Each drive battery of a site cart stands in a low rim on the floor and could hop out on a rough lorry ride. This part holds it down.

- The battery is 330 mm long, 173 mm wide and weighs 31 kg, with a flat, stiff top.
- Its two terminal posts, 18 mm thick, stand 55 mm to one side of the long centre line. The part must stay at least 20 mm away from them.
- Upright M8 studs rise at both ends, on the centre line, 178 mm from the middle.
- Assume an upward jolt of twice the battery's weight, 610 N.
- One person must be able to take it off with a spanner.
- Damp air and traces of acid.
- 120 a year, two in each cart.

A flat bar along the centre line is enough. The studs stand only 13 mm outside the battery's ends and its top is stiff, so the jolt bends the bar over that short lever: 305 N x 13 mm on 180 mm³ is 22 MPa. A section of 30 x 6 mm in S235 has plenty in hand.

The 30 mm width also keeps clear of the live posts: 55 less 15 and 9 leaves 31 mm.

The bar is 378 mm long, with 9 mm holes 356 mm apart, so it drops over both M8 studs without forcing and 11 mm of steel lies beyond each hole's centre. Two nuts release it.

Corners are rounded to 5 mm to spare hands and cables. It is laser cut flat, then zinc plated against the damp.

The part in build123d (millimetres):

```python
"""Battery bar."""

import math
from collections import namedtuple
from build123d import *

BATTERY_BOLT = 178
Z = Vector(0, 0, 1)
Around = namedtuple("Around", "x y r")  # the outline wraps round this circle


def cos(a):
    return math.cos(math.radians(a))


def tan(a):
    return math.tan(math.radians(a))


def outline(*nodes):
    """A face through corners (x, y), rounded corners (x, y, radius) and Around circles."""
    if sum(a[0] * b[1] - a[1] * b[0] for a, b in zip(nodes, nodes[1:] + nodes[:1])) < 0:
        nodes = nodes[::-1]
    wraps = [n.r if isinstance(n, Around) else 0 for n in nodes]
    lines = []
    for k, a in enumerate(nodes):
        j = (k + 1) % len(nodes)
        p, q = Vector(*a[:2]), Vector(*nodes[j][:2])
        way = (q - p).normalized().rotate(Axis.Z, math.degrees(math.asin((wraps[k] - wraps[j]) / (q - p).length)))
        lines.append([p + way.cross(Z) * wraps[k], q + way.cross(Z) * wraps[j], way])
    arcs = {}
    for k, node in enumerate(nodes):
        before, after, corner = lines[k - 1], lines[k], Vector(*node[:2])
        turn = math.degrees(math.atan2(before[2].cross(after[2]).Z, before[2].dot(after[2])))
        if wraps[k]:
            arcs[k] = corner + (before[1] - corner).rotate(Axis.Z, turn % 360 / 2)
        elif len(node) > 2 and node[2]:
            back = node[2] * tan(abs(turn) / 2)
            before[1], after[0] = corner - before[2] * back, corner + after[2] * back
            arcs[k] = corner + (after[2] - before[2]).normalized() * node[2] * (1 / cos(turn / 2) - 1)
    edges = []
    for k, (p, q, _) in enumerate(lines):
        edges += [Edge.make_three_point_arc(lines[k - 1][1], arcs[k], p)] if k in arcs else []
        edges += [Edge.make_line(p, q)] if (q - p).length > 1e-6 else []
    return Face(Wire(edges))


def rect(x0, x1, y0, y1, r=0):
    return outline((x0, y0, r), (x1, y0, r), (x1, y1, r), (x0, y1, r))


def centred(w, h, r=0, at=(0, 0)):
    return rect(at[0] - w / 2, at[0] + w / 2, at[1] - h / 2, at[1] + h / 2, r)


def holes(d, *points):
    """Through holes along Z."""
    with Locations(*points):
        Cylinder(d / 2, 600, mode=Mode.SUBTRACT)


with BuildPart() as p:
    extrude(centred(2 * BATTERY_BOLT + 22, 30, 5), 6)
    holes(9, (-BATTERY_BOLT, 0), (BATTERY_BOLT, 0))

result = p.part
```
